Please design the front and side walls of the electrics box on a slope mower, 200 a year. They keep out rain and clippings and carry a fuel tank of about 11 kg when full.

Datum: middle of the top front edge of a 50 mm deep cross tube, whose top, with the frame rails at its ends, reaches 395 each side. Sizes are mm back and up.

- Side plates below: inner faces 434 each side, from 50 to 316 back, top edge 19 up.
- Rear wall, not yours: inner face 314.5 back, top 60 up.
- Lid's inner face: 203.5 up, level to 126 back, then falling at 36.3 degrees. Its M6 side screws: 63 back, 187 up; 252 back, 90 up.
- Tank: four M6, 312 each side, 26 and 144 up.
- Fan inside each side wall: centre 86 back, 99 up; M4 on a 105 square. Fingers must stay out.
- Front cable glands: M12, 362 each side, 136 up; M20, 362 left, 62 and 100 up.

Three walls and a seat on the tube can come from one sheet, so I fold a U of 1.5 mm DC01, 868 mm wide, to fit between the side plates. Laser cutting puts in every hole, and the press brake does the rest.

The front wall's lower edge turns back as a sill that covers the cross tube's top, where it is welded. At its bend the sill stops 6 mm short of each side, so that it folds free of the corners. Behind the bend it widens to 868 mm and runs under the side walls. Narrow all the way back, it would leave a slot in the floor at each front corner, 4.5 mm wide and nearly 50 long, with neither tube nor side plate below it, and spray and clippings would get in. The 1.5 mm between sill and side walls and the notch at each corner are welded shut. The side walls reach 16 mm down behind the side plates, which gives a lap to weld.

The top edges follow the lid 2 to 2.5 mm below its inner face, leaving room for a seal.

Sheet this thin holds no useful M6 thread, so the lid and tank holes are 8.7 mm for clinch nuts. Each fan blows through a star of twelve slots that widen from 4 to 7 mm, too narrow for a finger.

The model, in CadQuery:

```python
"""Box shell. x points right as seen from the front, y back and z up; the brief's datum lies at x 0, y 474, z 456."""

import math
import cadquery as cq

SIDES = (-1, 1)
TUBE = 50
RAIL_Z = 431
RAIL_TOP = RAIL_Z + TUBE / 2
CROSS_Y = 499
SHEET = 1.5
BOX_X = 434
BOX_FRONT, BOX_BACK = CROSS_Y - TUBE / 2, 790
TRAY_FRONT = CROSS_Y + TUBE / 2
LID_TOP, LID_RIDGE, LID_EAVE = 661, 600, 520
LID_SCREW_DOWN = 18
LID_SLOPE = math.degrees(math.atan2(LID_TOP - LID_EAVE, BOX_BACK + 2 - LID_RIDGE))
FAN_AT = (560, 555)
FAN_PITCH = 105
GLAND_X = 362
GLAND_PLACES = {12: [(s * GLAND_X, 592) for s in SIDES], 20: [(-GLAND_X, 556), (-GLAND_X, 518)]}
CLINCH = {5: (8.7, 2.0, 6.4), 6: (11, 4, 8.7)}  # body, height, shank
TANK_EAR_X, TANK_EAR_ZS = 312, (482, 600)
CLEAR = {3: 3.2, 4: 4.5, 5: 5.5, 6: 6.6, 8: 9, 10: 11, 12: 13, 16: 17}


def polar(r, degrees, about=(0, 0)):
    return (about[0] + r * math.cos(math.radians(degrees)), about[1] + r * math.sin(math.radians(degrees)))


LID_SCREWS = [((BOX_FRONT + LID_RIDGE) / 2, LID_TOP - LID_SCREW_DOWN), polar(LID_SCREW_DOWN, -90 - LID_SLOPE, polar(170, -LID_SLOPE, (LID_RIDGE, LID_TOP)))]


low, top, back = RAIL_TOP + 2 * SHEET, LID_TOP - 3.5, BOX_BACK - SHEET

# front and side walls, bent from one sheet
inside = (
    cq.Workplane("XY", origin=(0, BOX_FRONT + SHEET, low))
    .box(2 * (BOX_X - SHEET), back - BOX_FRONT, top - low, centered=(True, False, False))
    .edges("|Z and <Y")
    .fillet(SHEET)
)
shell = (
    cq.Workplane("XY", origin=(0, BOX_FRONT, low))
    .box(2 * BOX_X, back - BOX_FRONT, top - low, centered=(True, False, False))
    .edges("|Z and <Y")
    .fillet(2 * SHEET)
    .cut(inside)
)

# sill
sill_size = (2 * (BOX_X - 4 * SHEET), TRAY_FRONT + SHEET - BOX_FRONT, low + 5 - RAIL_TOP)
sill_inside = (
    cq.Workplane("XY", origin=(0, BOX_FRONT + SHEET, RAIL_TOP + SHEET))
    .box(*sill_size, centered=(True, False, False))
    .edges("|X and <Y and <Z")
    .fillet(SHEET)
)
sill = (
    cq.Workplane("XY", origin=(0, BOX_FRONT, RAIL_TOP))
    .box(*sill_size, centered=(True, False, False))
    .edges("|X and <Y and <Z")
    .fillet(2 * SHEET)
    .cut(sill_inside)
)

# behind its bend the sill runs under the side walls, and is welded to them
sill_plate = cq.Workplane("XY", origin=(0, BOX_FRONT + 2 * SHEET, RAIL_TOP)).box(
    2 * BOX_X, TRAY_FRONT - BOX_FRONT - SHEET, SHEET, centered=(True, False, False)
)
shell = shell.union(sill).union(sill_plate)

# slope under the lid, and the lid's screws
slope = (
    cq.Workplane("YZ")
    .polyline([(LID_RIDGE - 2, top), polar(260, -LID_SLOPE, (LID_RIDGE - 2, top)), (BOX_BACK + 20, top)])
    .close()
    .extrude(BOX_X, both=True)
)
lid_screws = cq.Workplane("YZ").pushPoints(LID_SCREWS).circle(CLINCH[6][2] / 2).extrude(BOX_X, both=True)
shell = shell.cut(slope).cut(lid_screws)

# fan screws
fan_plane = cq.Workplane("YZ", origin=(0, *FAN_AT))
fan_screws = fan_plane.rarray(FAN_PITCH, FAN_PITCH, 2, 2).circle(CLEAR[4] / 2).extrude(BOX_X, both=True)
shell = shell.cut(fan_screws)

# star of air slots, too narrow for a finger
(x1, r1), (x2, r2) = (20, 2), (50, 3.5)
touch = math.degrees(math.acos((r1 - r2) / (x2 - x1)))  # where the flanks meet the round ends
slot = (
    fan_plane.moveTo(*polar(r1, -touch, (x1, 0)))
    .lineTo(*polar(r2, -touch, (x2, 0)))
    .threePointArc((x2 + r2, 0), polar(r2, touch, (x2, 0)))
    .lineTo(*polar(r1, touch, (x1, 0)))
    .threePointArc((x1 - r1, 0), polar(r1, -touch, (x1, 0)))
    .close()
    .extrude(BOX_X, both=True)
)
for i in range(12):
    shell = shell.cut(slot.rotate((0, *FAN_AT), (1, *FAN_AT), i * 30))

# glands and tank ears in the front wall
front = cq.Workplane("XZ", origin=(0, BOX_FRONT, 0))
for d, places in GLAND_PLACES.items():
    shell = shell.cut(front.pushPoints(places).circle(d / 2 + 0.15).extrude(-SHEET))
tank_ears = [(s * TANK_EAR_X, z) for s in SIDES for z in TANK_EAR_ZS]
shell = shell.cut(front.pushPoints(tank_ears).circle(CLINCH[6][2] / 2).extrude(-SHEET))

result = shell
```
